A 4 mm piston in a valve's pilot stage compares two oil pressures, and this piece guides it. It fills a 12 mm bore between a plug's flat face, y = 0, and a valve seat at y = 25.5. The two clamp it with 8 kN.

Oil enters the bore from one side through 3.2 mm drillings at y = 1.5 and y = 24. Each pressure must reach its own end of the piston, whichever way the guide is turned. Either can be 350 bar with the other near zero.

The piston has a head 5.5 mm in diameter and 4.5 long resting at y = 0, then its 4 mm land to y = 21.5 and a 2.2 mm nose. The guide must stop it after 1.5 mm of travel. For the outside there is a 9.5 x 1.5 O-ring with two 1 mm back-up rings. Yearly need: 3,000.

Leakage past the piston is held by fit alone, so the 4 mm bore is honed after hardening and paired with its piston at about 0.01 mm of play. 100Cr6 at 60 HRC keeps that fit.

Both ends are alike, so the guide cannot go in backwards. Each has a 10 mm neck, 4.5 long, that lets oil run round it from the drilling, a 2 mm cross hole, and a 6.5 mm room inside. The room is 6 mm deep: 4.5 for the piston's head and 1.5 for its travel, so its floor is the stop. That leaves 13.5 mm of bore to guide and seal.

The outer groove is 4 wide for the O-ring between its two back-up rings, because pressure comes from either side.

The clamping force is worst at the cross hole: 8,000 N over 38 mm² is about 210 MPa, modest for hardened steel.

The part in FreeCAD (millimetres):

```python
"""Piston guide. Both ends are alike: oil passes from the neck through the cross hole into the counterbore.

The guide's axis is z here: z = 0 is the end on the plug's face, which the brief calls y = 0.
"""

import FreeCAD as App
import Part
from FreeCAD import Vector

GUIDE_RING = (9.5, 1.5)
RING_GROOVE_W = 2
BACK_UP_T = 1
GUIDE_GROOVE_W = RING_GROOVE_W + 2 * BACK_UP_T
BREAK = 0.2
EDGE = 0.5
SLIDE = 0.02
PISTON_D = 4
PISTON_STROKE = 1.5
PISTON_HEAD_L = 4.5
GUIDE_D, GUIDE_L, GUIDE_NECK_D, GUIDE_NECK_L = 12, 25.5, 10, 4.5
GUIDE_ROOM_D, GUIDE_CROSS_D, GUIDE_CROSS_Z = 6.5, 2, 3
GUIDE_ROOM_L = PISTON_HEAD_L + PISTON_STROKE
GUIDE_GROOVE_Z = (GUIDE_L - GUIDE_GROOVE_W) / 2
REAR = Vector(0, 1, 0)


def spin(outline):
    """Revolves an outline of (diameter, z) about the z axis."""
    points = [Vector(d / 2, 0, z) for d, z in outline]
    section = Part.Face(Part.makePolygon(points + points[:1]))
    return section.revolve(Vector(0, 0, 0), Vector(0, 0, 1), 360)


def guide_outline():
    d = GUIDE_D - SLIDE
    half = [
        # bore and counterbore
        (PISTON_D, GUIDE_ROOM_L),
        (GUIDE_ROOM_D, GUIDE_ROOM_L),
        (GUIDE_ROOM_D, 0),
        # neck
        (GUIDE_NECK_D - 2 * BREAK, 0),
        (GUIDE_NECK_D, BREAK),
        (GUIDE_NECK_D, GUIDE_NECK_L),
        # body, down to the root of the ring groove
        (d, GUIDE_NECK_L + 2 * EDGE),
        (d, GUIDE_GROOVE_Z),
        (GUIDE_RING[0], GUIDE_GROOVE_Z),
    ]
    return half + [(size, GUIDE_L - z) for size, z in half[::-1]]


guide = spin(guide_outline())
for z in (GUIDE_CROSS_Z, GUIDE_L - GUIDE_CROSS_Z):
    guide = guide.cut(Part.makeCylinder(GUIDE_CROSS_D / 2, GUIDE_D, Vector(0, -GUIDE_D / 2, z), REAR))

result = guide
Part.show(result)
```
